A field robot's frame has 80 x 80 corner posts of slotted profile (40 mm grid, slot 8). From each post an arm must reach out sideways over the track, to carry covers and whatever instruments students bolt on, without drilling. It butts against the post's outer side, centred on the slot that lies 20 mm from the frame's front or rear face, with its top level with the front posts' tops. A 5 mm cover plate closes its outer end, 165 mm from the post. M8 fixings are wanted on top at 50 and 130 mm from the post, and must be movable. Someone may step on the outer end with 800 N. Twenty a year, used outdoors.

Movable fixings without drilling point to the same slotted profile as the posts. A 40 x 120 section in 6063, sawn to 165 mm, is the whole part: its top slot takes M8 sliding nuts anywhere along it.

The height comes from the joint to the post. The section has three cores, each 6.8 mm across. M6 tie rods pass through the top and bottom ones, from the end plate to nuts in the post's slot, so the arm needs no thread or cross hole.

A step of 800 N at 165 mm gives 132 N m. The arm tips about its lower edge, with the rods 20 and 100 mm above it, and the upper rod takes about 1.3 kN. A single 40 mm cell would have one rod, 20 mm above that edge, and 6.6 kN in it. The sawn ends are covered by post and plate.

CAD program (FreeCAD, mm):

```python
"""Upper outrigger. Drawn on end: z = 0 is the end on the post and z runs outward; the 120 mm height lies along y, with its middle at y = 0."""

import FreeCAD as App
import Part
from FreeCAD import Vector

CELL, SLOT_W, SLOT_LIP, SLOT_DEEP, CORE_D = 40, 8, 4.5, 12.2, 6.8
OUTRIGGER_L = 165


def cells(nx, ny):
    return [((i - (nx - 1) / 2) * CELL, (k - (ny - 1) / 2) * CELL) for i in range(nx) for k in range(ny)]


def profile(nx, ny, length):
    """nx by ny cells, each with a core for M8; a slot on every outer side and a void between neighbours."""
    half, floor = CELL / 2, CELL / 2 - SLOT_DEEP
    slot = [(5.6, floor), (10, floor + 4.4), (10, half - SLOT_LIP), (SLOT_W / 2, half - SLOT_LIP), (SLOT_W / 2, half - 0.8), (SLOT_W / 2 + 0.8, half)]
    void = [(5.6, floor), (15.5, floor + 9.9), (15.5, CELL - floor - 9.9), (5.6, CELL - floor)]

    def both(side):
        points = [Vector(x, y, 0) for x, y in side + [(-x, y) for x, y in side[::-1]]]
        return Part.Face(Part.makePolygon(points + points[:1])).extrude(Vector(0, 0, length))

    centres = cells(nx, ny)
    width, height = nx * CELL, ny * CELL
    bar = Part.makeBox(width, height, length, Vector(-width / 2, -height / 2, 0))
    bar = bar.makeFillet(3, [e for e in bar.Edges if e.BoundBox.ZLength > length / 2])

    cuts = []
    for x, y in centres:
        for angle, (dx, dy) in ((0, (0, 1)), (90, (-1, 0)), (180, (0, -1)), (270, (1, 0))):
            if (x + dx * CELL, y + dy * CELL) not in centres:
                tool = both(slot)
            elif angle < 180:  # one void serves both neighbours
                tool = both(void)
            else:
                continue
            tool.rotate(Vector(0, 0, 0), Vector(0, 0, 1), angle)
            tool.translate(Vector(x, y, 0))
            cuts.append(tool)
        cuts.append(Part.makeCylinder(CORE_D / 2, length, Vector(x, y, 0)))
    for x in (-(width - 9.6) / 2, (width - 9.6) / 2):
        for y in (-(height - 9.6) / 2, (height - 9.6) / 2):
            cuts.append(Part.makeBox(5, 5, length, Vector(x - 2.5, y - 2.5, 0)))
    return bar.cut(cuts).removeSplitter()


result = profile(1, 3, OUTRIGGER_L)  # cells across, cells high, length
Part.show(result)
```
